Between the hand-turned spindle and the cam of a rotary switch sits a detent wheel. It must store the hand's work and then throw the cam over, toward ON and toward OFF, 90° apart.

Datum: shaft axis, position OFF, angles anticlockwise from +x seen from the front, depth behind the housing's flange. ON is clockwise.

- Rollers: 5 mm across, 4 wide, at 90° and 270°, centred 6.15 deep and 9.2 from the axis at rest. Each is pressed inward with 37 N, rising by 12.4 N per mm of lift. At most 4.1 mm of lift.
- Spindle: sleeve 10.6 mm across at the flange, narrowing evenly to 10.4 at 10 mm deep. Two drivers, 0.1 to 2 deep, span 10 to 124° and the opposite. They must push at once toward OFF, and after 30° toward ON.
- Cam: front face 10.4 deep. Two ribs in its bore, radius 6.4 to 8.8, 13.1 to 16.2 deep, span 73 to 172° and the opposite. The cam turns only 60°, so the wheel must run 30° free before it pushes them, in either direction.
- The crest must lie 50 to 55° from OFF.
- Housing bore: radius 11.3.
- 100,000 a year.

Rollers that sit in a valley in both positions call for an outline that repeats every 90°: four valleys and four crests. The valleys have a radius of 6.7 mm from the axis and fit the rollers. The crests reach 10.8 mm before rounding, which lifts each roller about 3.9 mm.

On a crest each roller presses with 37 + 3.9 x 12.4 = 85 N. Two rollers then hold 2 x 61 N x 3.9 mm = 0.48 J. The crest lies 53° from OFF, so this is released over 37° toward ON: 0.74 N m on average before friction. The flank down to ON is therefore steeper, 44° against 30°.

Two front dogs, 36° wide, leave the spindle's 114° drivers their 30° of play. Two rear dogs, 51° wide, do the same for the cam.

Injection-moulded PA6-GF30 is stiff and tough enough for the rollers' repeated blows. The tool parts at the back face and gates there, off their path. Small cored holes thin the crests.

CAD program (CadQuery, mm):

```python
"""Star wheel, in OFF.

Z runs along the shaft toward the hand. The back of the housing's flange, from which depths count, lies at Z = -4.5.
"""

from math import asin, cos, degrees, radians, sin, tan
import cadquery as cq

DRAFT, WALL, PLAY = 0.6, 2, 0.2
THROW = 90
FLANGE_BACK = -4.5
SLEEVE_D = 10.6
FRONT_DOG, REAR_DOG, DOG_R, DOG_Z = (124, 160), (22, 73), (6.4, 8.6), (-17.6, -20.7)
VALLEY_R, CREST_R, STAR_ROOM = 6.7, 10.8, 11.3
CREST, FLANK_ANGLES = 53, (44, 30)  # the crest's angle from OFF; slopes of the flanks that lead down to ON and to OFF
DETENT_FRONT, DETENT_BACK = -6.6, -14.7
ROLLER_R = 2.5


def turned(x, y, angle):
    """The point or direction (x, y), turned about the shaft."""
    c, s = cos(radians(angle)), sin(radians(angle))
    return cq.Vector(x * c - y * s, x * s + y * c, 0)


def outline(radii, angles, z, inset=0):
    """A sector of a ring about the shaft, with all its sides moved in by inset."""
    sides = []
    for r in (radii[0] + inset, radii[1] - inset):
        shift = degrees(asin(inset / r))
        places = (angles[0] + shift, sum(angles) / 2, angles[1] - shift)
        sides.append([turned(r, 0, a).toTuple()[:2] for a in places])
    inner, outer = sides
    return (
        cq.Workplane("XY", origin=(0, 0, z))
        .moveTo(*inner[0])
        .lineTo(*outer[0])
        .threePointArc(outer[1], outer[2])
        .lineTo(*inner[2])
        .threePointArc(inner[1], inner[0])
        .close()
    )


def sectors(radii, angles, start, end, taper=0):
    """Two opposite sectors of a ring about the shaft."""
    if taper:
        inset = abs(end - start) * tan(radians(taper))
        wires = [outline(radii, angles, start).val(), outline(radii, angles, end, inset).val()]
        sector = cq.Workplane(obj=cq.Solid.makeLoft(wires, True))
    else:
        sector = outline(radii, angles, start).extrude(end - start)
    return sector.union(sector.rotate((0, 0, 0), (0, 0, 1), 180))


hollow = ROLLER_R + 0.1
on, off = ((VALLEY_R + hollow * (1 - cos(radians(a))), hollow * sin(radians(a))) for a in FLANK_ANGLES)
on_slope, off_slope = ((sin(radians(a)), cos(radians(a))) for a in FLANK_ANGLES)
edges = []
for turn in range(0, 360, THROW):
    valley_on = turned(on[0], -on[1], turn)
    valley_off = turned(*off, turn)
    edges += [
        cq.Edge.makeThreePointArc(valley_on, turned(VALLEY_R, 0, turn), valley_off),
        cq.Edge.makeTangentArc(valley_off, turned(*off_slope, turn), turned(CREST_R, 0, turn + CREST)),
        cq.Edge.makeTangentArc(
            valley_on, turned(on_slope[0], -on_slope[1], turn), turned(CREST_R, 0, turn + CREST - THROW)
        ),
    ]
star = cq.Wire.assembleEdges(edges)
crests = [v for v in star.Vertices() if v.Center().Length > CREST_R - 0.01]
star = star.fillet2D(2, crests)

wheel = (
    cq.Workplane("XY")
    .add(star)
    .toPending()
    .extrude(FLANGE_BACK - PLAY - DETENT_BACK, taper=DRAFT)
    .translate((0, 0, DETENT_BACK))
)
# leaves two dogs for the spindle
wheel = wheel.cut(sectors((1, STAR_ROOM), (FRONT_DOG[1], FRONT_DOG[0] + 180), DETENT_FRONT, FLANGE_BACK))
wheel = wheel.union(sectors(DOG_R, REAR_DOG, DETENT_BACK, DOG_Z[1], taper=DRAFT))  # two dogs for the cam
wheel = wheel.cut(
    cq.Workplane("XY", origin=(0, 0, FLANGE_BACK))
    .circle((SLEEVE_D + 0.25) / 2)
    .extrude(DETENT_BACK - FLANGE_BACK, taper=DRAFT)
)
for angle, mouth, floor in ((CREST, DETENT_FRONT, DETENT_BACK + WALL), (CREST + THROW, DETENT_BACK, DETENT_FRONT - WALL)):  # coring
    wheel = wheel.cut(
        cq.Workplane("XY", origin=(0, 0, mouth))
        .polarArray(7.6, angle, 360, 2)
        .circle(1.8 / 2)
        .extrude(floor - mouth, taper=DRAFT)
    )

result = wheel
```
